In a robot's wrist this shaft takes the drive from a mitre gear to the reducer that turns the tool. z is the distance from the wrist centre.

- Gear: bore 10, 3 mm key centred at z 20.5, its back at z 26; a 0.5 mm shim behind it sets the mesh; the shaft may start at z 11 at the earliest
- Bearing 12 × 28 × 8 at z 31 to 39, free to float in its housing
- Bearing 12 × 32 × 10 at z 125 to 135, which locates the shaft
- A loose spacer from z 135 to 144
- Reducer's hub: bore 10, z 144 to 154.5, 3 mm key centred at z 148.8
- A washer and an M4 end screw must clamp hub, spacer and bearing ring together
- The housing's bore between the bearings is 28
- 1.2 N m at peak, 96 N of thrust either way from the reducer, up to 5,000 rpm
- 300 a year

Strength is no issue here: 1.2 N m gives about 12 MPa at the keyseat near the end thread. Bearing fits and shoulders decide the shape.

I use a sawn length of 16 mm bright C45 bar and turn only its ends. The middle stays as bought, from z 39 to 125, and its two end faces are the shoulders for both bearings. The 12 mm journals are ground 0.01 mm over size for a press fit.

The gear's end steps down to 10 mm at z 26.5, so the shim bears on a shoulder. At the other end the 12 mm part stops at z 143.5 and the shaft at z 154, each half a millimetre short. The screw therefore presses washer, hub, spacer and bearing ring against the collar, and never bottoms on the shaft.

Both keyseats are 1.8 mm deep and lie on the same side, so they are milled in one clamping.

CAD program (CadQuery, mm):

```python
"""Pinion shaft."""

import math
import cadquery as cq

DRILL_POINT = 140
SHAFT_PRESS = 0.01  # bearing seats k5
PITCH = {3: 0.5, 4: 0.7, 5: 0.8, 6: 1, 8: 1.25, 10: 1.5, 12: 1.75, 16: 2}
TAP_DRILL = {3: 2.5, 4: 3.3, 5: 4.2, 6: 5, 8: 6.8, 10: 8.5, 12: 10.2, 16: 14}
J6_BACK, J6_HUB_Z = 8, 2.5
NOSE_X = (107, 121)
SHAFT_BEARING = (12, 28, 8)
BREAK = 0.4
END_THREAD = 10
SHAFT, KEY, KEY_LENGTH, KEY_DEPTH = 10, 3, 8, 1.8  # DIN 6885
BEVEL_KEY_Z = 20.5
BEVEL_MOUNT, BEVEL_SHAFT_END = 26, 11
BEVEL_SHIM = (10, 16, 0.5)  # behind each gear, picked to set the mesh
BEVEL_SHOULDER = BEVEL_MOUNT + BEVEL_SHIM[2]
ADAPTER_LENGTH = 31
ADAPTER_FLOOR = 8
PINION_FLANGE = 6
PINION_SEAT_Z = NOSE_X[1] + ADAPTER_FLOOR
PINION_TOP_Z = PINION_SEAT_Z + PINION_FLANGE
PINION_BEARING = (12, 32, 10)
PINION_BEARINGS_Z, PINION_COLLAR = (31, PINION_TOP_Z - PINION_BEARING[2]), 16
J6_SEAT_Z = NOSE_X[1] + ADAPTER_LENGTH
PINION_HUB_Z, PINION_WASHER_Z = J6_SEAT_Z - J6_BACK, J6_SEAT_Z + J6_HUB_Z  # the two faces of the wave generator's hub
PINION_SHOULDER, PINION_END, PINION_KEY_Z = PINION_HUB_Z - 0.5, PINION_WASHER_Z - 0.5, PINION_HUB_Z + 4.8


def turned(points):
    """A solid turned about Z from (radius, z) points."""
    return cq.Workplane("XZ").polyline(points).close().revolve(360, (0, 0, 0), (0, 1, 0))


def tapped(d, depth, z):
    """A blind thread down from z, drilled three pitches deeper, that ends in the drill's point."""
    drill = TAP_DRILL[d] / 2
    bottom = z - depth - 3 * PITCH[d]
    point = drill / math.tan(math.radians(DRILL_POINT / 2))
    return turned([
        (0, bottom - point),
        (drill, bottom),
        (drill, z - depth),
        (d / 2, z - depth),
        (d / 2, z),
        (0, z),
    ])


r, journal, collar = SHAFT / 2, (SHAFT_BEARING[0] + SHAFT_PRESS) / 2, PINION_COLLAR / 2
first, second = PINION_BEARINGS_Z[0] + SHAFT_BEARING[2], PINION_BEARINGS_Z[1]

shaft = turned([
    (0, BEVEL_SHAFT_END),
    (r - BREAK, BEVEL_SHAFT_END),
    (r, BEVEL_SHAFT_END + BREAK),
    (r, BEVEL_SHOULDER),
    (journal - BREAK, BEVEL_SHOULDER),
    (journal, BEVEL_SHOULDER + BREAK),
    (journal, first),
    (collar - BREAK, first),
    (collar, first + BREAK),
    (collar, second - BREAK),
    (collar - BREAK, second),
    (journal, second),
    (journal, PINION_SHOULDER - BREAK),
    (journal - BREAK, PINION_SHOULDER),
    (r, PINION_SHOULDER),
    (r, PINION_END - BREAK),
    (r - BREAK, PINION_END),
    (0, PINION_END),
])

# keyseats on the +x side
keyseats = (
    cq.Workplane("YZ")
    .workplane(offset=SHAFT / 2 - KEY_DEPTH)
    .pushPoints([(0, BEVEL_KEY_Z), (0, PINION_KEY_Z)])
    .slot2D(KEY_LENGTH + 0.2, KEY, 90)
    .extrude(KEY)
)

result = shaft.cut(keyseats).cut(tapped(4, END_THREAD, PINION_END))
```
